In a spring-applied brake, this piece is pushed onto the lining by springs and pulled off it by an electromagnet. Its stroke is 0.2 mm.

The magnet has two ring-shaped pole faces in one plane: 48 to 58 mm and 77 to 92 mm in diameter, with the coil between. Six springs, about 19 N each, push from that side on an 84 mm circle, every 60° from 0°. The lining on the far side runs from 60 to 77 mm; its distance is set afterwards to suit this piece.

Three fixed posts, 5 mm across, stand on the 84 mm circle at 30°, 150° and 270°. They must guide it and stop it turning against 1.35 N m, its half of the braking torque. A 47 mm hub spins through the middle. Two 1 mm wires pass at 210°, 45.7 mm from the axis. The housing bore is 96 mm. We need 800 a year, for dry running up to about 110 °C.

This is a magnetic part first, so it is soft S235. It has to carry the flux from the inner pole to the outer one. At 2 mm thick, the section at 58 mm diameter is π × 58 × 2 = 364 mm². At 1.5 T that gives 0.66 T over the 832 mm² inner pole, which alone pulls about 140 N against the springs' 113 N, which grows to about 125 N as they are squeezed. Thicker would add mass to move for little gain.

A flat ring suits laser cutting. Both faces are then ground, because a 0.2 mm stroke leaves no room for a warped plate.

The outside is 93 mm, covering the outer pole and clearing the housing by 1.5 mm. The 48 mm bore clears the hub by 0.5 mm. Guide holes are reamed to 5.1 mm: free to slide on the posts, with little rattle. A 6 mm round-ended notch in the rim lets the wires by.

The part in FreeCAD (millimetres):

```python
"""Armature."""

import math

import FreeCAD as App
import Part
from FreeCAD import Vector

BRAKE_BORE_D = 48
BRAKE_R = 42
SPACERS = (BRAKE_R, 3, 30)
ARMATURE_T = 2
ARMATURE_D = 93
GUIDE_D = 5.1
LEAD_ANGLE = 210
LEAD_NOTCH_W = 6
LEAD_NOTCH_R = 44.5


def angles(pattern):
    _, count, first, *step = pattern
    return [first + k * (step[0] if step else 360 / count) for k in range(count)]


def on_front(pattern, z=0):
    """Places on a face that looks to -z, for holes that go in toward +z."""
    r = pattern[0]
    return [Vector(r * math.cos(math.radians(a)), r * math.sin(math.radians(a)), z) for a in angles(pattern)]


def lead_notch():
    r = LEAD_NOTCH_W / 2
    inner, outer = LEAD_NOTCH_R, LEAD_NOTCH_R + LEAD_NOTCH_W
    notch = Part.Wire([
        Part.LineSegment(Vector(outer, r, 0), Vector(inner, r, 0)).toShape(),
        Part.Arc(Vector(inner, r, 0), Vector(inner - r, 0, 0), Vector(inner, -r, 0)).toShape(),
        Part.LineSegment(Vector(inner, -r, 0), Vector(outer, -r, 0)).toShape(),
        Part.LineSegment(Vector(outer, -r, 0), Vector(outer, r, 0)).toShape(),
    ])
    return Part.Face(notch).rotated(Vector(0, 0, 0), Vector(0, 0, 1), LEAD_ANGLE)


armature = Part.makeCylinder(ARMATURE_D / 2, ARMATURE_T)
armature = armature.cut(Part.makeCylinder(BRAKE_BORE_D / 2, ARMATURE_T))
armature = armature.cut(lead_notch().extrude(Vector(0, 0, ARMATURE_T)))
for place in on_front(SPACERS):
    armature = armature.cut(Part.makeCylinder(GUIDE_D / 2, ARMATURE_T, place))

result = armature
Part.show(result)
```
